- Body of a drone headlight, which also has to carry off the heat of one 0.55 W LED. Two a craft, 200 a year.
- Datum: its rear face, z forward along the lamp's axis.
- Behind it: a plastic wall 2.4 mm thick with a 17.4 mm round recess. M2 x 5 screws come through the wall at x = ±4.5.
- Two wires enter at y = ±5.2 through rubber bushes made for 3 mm holes, 2 mm long.
- Inside: an insulating thermal pad 0.3 mm thick, then an LED board 14.6 mm across and 0.8 mm thick, then a reflector with a 14.8 mm body. The reflector's flange starts 5.4 mm in front of the board.
- A front ring, M18 x 0.5 inside, screws on and must press the whole stack down.
- Screw tips must not touch the pad. Dry, dusty air.

Heat and a fine thread both point to aluminium. 6061-T6 turns well, and nearly every feature is round about one axis; only four holes are drilled afterwards in a jig.

The floor is 2.8 mm thick. It holds the screws' threads, gives the bushes their 2 mm and spreads the LED's heat.

M2 x 5 screws reach 5 - 2.4 = 2.6 mm into it, which leaves only 0.2 mm below the thermal pad at nominal size. That is not enough: a 5 mm screw may be 0.24 mm over length, and its tip then stands 0.04 mm into the pad, or more where the plastic wall is thin. The wall's designer is therefore asked to fit M2 x 4 screws instead, and the lamp must not be built until they replace the M2 x 5. They reach 4 - 2.4 = 1.6 mm, four threads, into the tapped floor, and even 0.24 mm over length they end 0.96 mm below the pad. The holes are tapped right through and take them as they are.

The bore is 15 mm, with 0.2 mm a side round the board. The barrel is 9 mm long. The reflector's flange lies at 2.8 + 0.3 + 0.8 + 5.4 = 9.3 mm, so 0.3 mm stays open at the mouth and the ring's force goes through reflector and board into the pad, not into the rim.

The outside is 17 mm to fit the recess. The M18 x 0.5 thread covers the front 3 mm. The body lies below the thread's root, so the threading tool runs out freely.

CAD program (CadQuery, mm):

```python
"""Lamp barrel. Heat sink and body of a headlight; M18 x 0.5 at its mouth."""

import cadquery as cq

M2 = 2
BARREL_D, BARREL_L, BARREL_BORE, BARREL_FLOOR = 17, 9, 15, 2.8
LAMP_THREAD = 18
LAMP_THREAD_L = 3
LAMP_SCREW_X = 4.5
LAMP_WIRE_Y = 5.2
LAMP_WIRE_D = 3

thread = (
    cq.Workplane("XY", origin=(0, 0, BARREL_L - LAMP_THREAD_L))
    .circle(LAMP_THREAD / 2)
    .extrude(LAMP_THREAD_L)
    .faces(">Z")
    .edges()
    .chamfer(0.3)
)

barrel = (
    cq.Workplane("XY")
    .circle(BARREL_D / 2)
    .extrude(BARREL_L - LAMP_THREAD_L)
    .faces("<Z")
    .edges()
    .chamfer(0.3)
    .union(thread)
    .faces(">Z")
    .workplane(origin=(0, 0, 0))
    .hole(BARREL_BORE, BARREL_L - BARREL_FLOOR)
    .faces("<Z")
    .workplane(origin=(0, 0, 0))
    .pushPoints([(LAMP_SCREW_X, 0), (-LAMP_SCREW_X, 0)])  # tapped for M2 x 4 screws; longer ones can touch the thermal pad
    .hole(M2)
    .faces("<Z")
    .workplane(origin=(0, 0, 0))
    .pushPoints([(0, LAMP_WIRE_Y), (0, -LAMP_WIRE_Y)])
    .hole(LAMP_WIRE_D)
)

result = barrel
```
